Body of a micro gripper: it holds piston and jaws and slides 5 mm in a plastic flange. Heights are from the tail's end, head out; x is jaw travel.

- Tail: M3 air fitting, 4 mm deep; DIN 471 8 × 0.8 ring against the flange at height 2.
- Flange: 8.00 mm bearing at 2 to 4; square guide 10.12 mm, corners on 12.7, at 14 to 24. Its floor at 14 stops the head. A 9.5 mm spring pushes up at 18.
- Piston: 7.92 mm with an 8 mm lip seal (8.2 free), resting at 20.2, stroke 2.9. Its nose, 11 × 4.9, starts at 31.6.
- Guide pins: two, 2 × 18.8, along x at y ±2.75, height 40.3.
- Jaws: 4.95 wide, underside 36.6.
- Cap: stands at 31.5, 22 × 12 outside, 20.5 × 10.5 inside; catches at x ±4.7 reach in to y ±4.65, tops at 32.85.

8 bar; 10 N per jaw. Mass under 10 g. 5,000 a year.

Bore, neck and pin seats must stay in line, so they share one piece. Most of it is round: it is turned from aluminium bar, then milled. Anodising gives the sliding faces a hard skin, and aluminium keeps the piece near 7 g.

The shank is 7.96 mm. The neck is squared to 10 mm and starts at height 19, so it meets the flange's floor after 5 mm. Round the 8 mm bore it leaves 1 mm of wall, which 8 bar loads to about 0.8 × 4 / 1 = 3 MPa. A cone at the bore's mouth leads in the seal's lip.

A 5.1 mm channel leaves two cheeks, which stand clear of the jaws so that only the pins guide. Each pin lies 1.2 mm deep in its cheek, more than half its thickness, so it can't fall inward. The channel's deeper middle, 11.6 mm long, keeps the piston's nose square. Short grooves, 0.5 mm deep, take the catches.

The model, in CadQuery:

```python
"""Housing. Shank, cylinder, plate and guide cheeks in one piece."""

import cadquery as cq
from math import radians, tan

FLANGE_Z = 2
STEP_Z = 18  # seat of the compensator spring
NECK_Z = 19  # 5 of the neck stay in the flange when the head is right out
BORE_Z = 20.2  # floor of the cylinder
PLATE_Z = 30.2
WAY_Z = 31.3  # floor of the wedge's way
CAP_Z = 31.5
CHANNEL_Z = 36.5  # 0.1 under the jaws, which lie on it while the pins go in
PIN_Z = 40.3
CHEEK_Z = 42.1
HEAD_D, HEAD_W = 22, 12
CORE_D, CORE_W = 20.1, 10.1  # the head under the cap
CHEEK_CHAMFER, CHANNEL_CHAMFER = 0.4, 0.2
CHANNEL_W = 5.1  # the pins guide the jaws, and the cheeks stand clear
WAY_L, WAY_R = 11.6, 1.6  # the channel's deep middle, whose walls keep the wedge square to the jaws
NECK_D, NECK_AF = 12, 10
STEP_D = 9.5
SHANK_D, SHANK_UNDER = 8, 0.04
BORE_D = 8
MOUTH_D, MOUTH_Z, MOUTH_CONE = 8.5, 31.2, 0.7  # leads the seal's lip in
DUCT_D, DUCT_Z = 5, 8  # air way up the shank
DRILL_POINT = 140
PORT_D, PORT_PITCH, PORT_DEPTH = 3, 0.5, 4.5  # air port M3 x 0.5
CATCH_GROOVE_Z, CATCH_GROOVE_W, CATCH_GROOVE_DEPTH = CAP_Z + 0.3, 1.2, 0.5  # at the ends of both flats
CATCH_GROOVE_X, CATCH_RUNOUT_D = 3.3, 16  # the grooves run out before the cylinder's wall
LEAD = 0.3  # lead-in chamfers
EDGE = 0.1
ROOT_R = 0.2  # between neck and plate
RING_GROOVE_D, RING_GROOVE_W = 7.6, 0.9
PIN_D = 2
PIN_L = 18.8
PIN_SEAT_D = PIN_D + 0.01  # anodising closes it to a push fit
PIN_Y = 2.75
SPOT_D = 2.5  # spot face and countersink at both ends of each seat

shank_r, core_r = (SHANK_D - SHANK_UNDER) / 2, (PORT_D - PORT_PITCH) / 2
point = (DUCT_D / 2 - core_r) / tan(radians(DRILL_POINT / 2))

# turned outside
housing = (
    cq.Workplane("XZ")
    .moveTo(0, 0)
    .lineTo(shank_r - LEAD, 0)
    .lineTo(shank_r, LEAD)
    .lineTo(shank_r, FLANGE_Z - RING_GROOVE_W)
    .lineTo(RING_GROOVE_D / 2, FLANGE_Z - RING_GROOVE_W)
    .lineTo(RING_GROOVE_D / 2, FLANGE_Z)
    .lineTo(shank_r, FLANGE_Z)
    .lineTo(shank_r, STEP_Z)
    .lineTo(STEP_D / 2, STEP_Z)
    .lineTo(STEP_D / 2, NECK_Z)
    .lineTo(NECK_D / 2 - LEAD, NECK_Z)
    .lineTo(NECK_D / 2, NECK_Z + LEAD)
    .lineTo(NECK_D / 2, PLATE_Z - ROOT_R)
    .tangentArcPoint((NECK_D / 2 + ROOT_R, PLATE_Z), relative=False)
    .lineTo(HEAD_D / 2 - EDGE, PLATE_Z)
    .lineTo(HEAD_D / 2, PLATE_Z + EDGE)
    .lineTo(HEAD_D / 2, CAP_Z - EDGE)
    .lineTo(HEAD_D / 2 - EDGE, CAP_Z)
    .lineTo(CORE_D / 2, CAP_Z)
    .lineTo(CORE_D / 2, CHEEK_Z - EDGE)
    .lineTo(CORE_D / 2 - EDGE, CHEEK_Z)
    .lineTo(0, CHEEK_Z)
    .close()
    .revolve(360, (0, 0, 0), (0, 1, 0))
)

# port, air way and cylinder
inside = (
    cq.Workplane("XZ")
    .polyline([
        (0, 0), (PORT_D / 2 + EDGE, 0), (PORT_D / 2, EDGE), (PORT_D / 2, PORT_DEPTH), (core_r, PORT_DEPTH),
        (core_r, DUCT_Z - point), (DUCT_D / 2, DUCT_Z), (DUCT_D / 2, BORE_Z), (BORE_D / 2, BORE_Z),
        (BORE_D / 2, MOUTH_Z - MOUTH_CONE), (MOUTH_D / 2, MOUTH_Z), (MOUTH_D / 2, CHEEK_Z - LEAD),
        (MOUTH_D / 2 + LEAD / 2, CHEEK_Z), (0, CHEEK_Z),
    ])
    .close()
    .revolve(360, (0, 0, 0), (0, 1, 0))
)
housing = housing.cut(inside)

# flats of the neck, the plate and the cheeks
for low, high, length, width in ((NECK_Z, PLATE_Z, NECK_AF, NECK_AF), (PLATE_Z, CAP_Z, 2 * HEAD_D, HEAD_W),
                                 (CAP_Z, CHEEK_Z, 2 * HEAD_D, CORE_W)):
    housing = housing.cut(
        cq.Workplane("XY", origin=(0, 0, low)).circle(2 * HEAD_D).rect(length, width).extrude(high - low)
    )
housing = housing.edges("|X").edges(">Z").chamfer(CHEEK_CHAMFER)
housing = housing.edges("|Z").edges("<Y or >Y").chamfer(EDGE)

# jaw channel
channel = (
    cq.Workplane("YZ")
    .polyline([
        (-CHANNEL_W / 2, CHANNEL_Z), (CHANNEL_W / 2, CHANNEL_Z), (CHANNEL_W / 2, CHEEK_Z - CHANNEL_CHAMFER),
        (CHANNEL_W / 2 + CHANNEL_CHAMFER, CHEEK_Z), (-CHANNEL_W / 2 - CHANNEL_CHAMFER, CHEEK_Z),
        (-CHANNEL_W / 2, CHEEK_Z - CHANNEL_CHAMFER),
    ])
    .close()
    .extrude(HEAD_D, both=True)
)
housing = housing.cut(channel)

# way for the wedge
way = (
    cq.Workplane("XY", origin=(0, 0, WAY_Z))
    .rect(WAY_L, CHANNEL_W)
    .extrude(CHANNEL_Z - WAY_Z)
    .edges("|Z")
    .fillet(WAY_R)
)
housing = housing.cut(way)

# grooves for the cap's catches
groove_y = (CORE_W + CATCH_RUNOUT_D) / 2 - CATCH_GROOVE_DEPTH
for end in (-1, 1):
    groove_x = end * (CATCH_GROOVE_X + CORE_D / 2)
    housing = housing.cut(
        cq.Workplane("XY", origin=(0, 0, CATCH_GROOVE_Z))
        .pushPoints([(groove_x, -groove_y), (groove_x, groove_y)])
        .slot2D(CORE_D + CATCH_RUNOUT_D, CATCH_RUNOUT_D)
        .extrude(CATCH_GROOVE_W)
    )

# pin seats, spot-faced and countersunk at both ends
sink = (SPOT_D - PIN_SEAT_D) / 2
seat = (
    cq.Workplane("XY")
    .polyline([
        (-HEAD_D / 2, 0), (-HEAD_D / 2, SPOT_D / 2), (-PIN_L / 2, SPOT_D / 2), (-PIN_L / 2 + sink, PIN_SEAT_D / 2),
        (PIN_L / 2 - sink, PIN_SEAT_D / 2), (PIN_L / 2, SPOT_D / 2), (HEAD_D / 2, SPOT_D / 2), (HEAD_D / 2, 0),
    ])
    .close()
    .revolve(360, (0, 0, 0), (1, 0, 0))
)
for side in (-1, 1):
    housing = housing.cut(seat.translate((0, side * PIN_Y, PIN_Z)))

result = housing
```
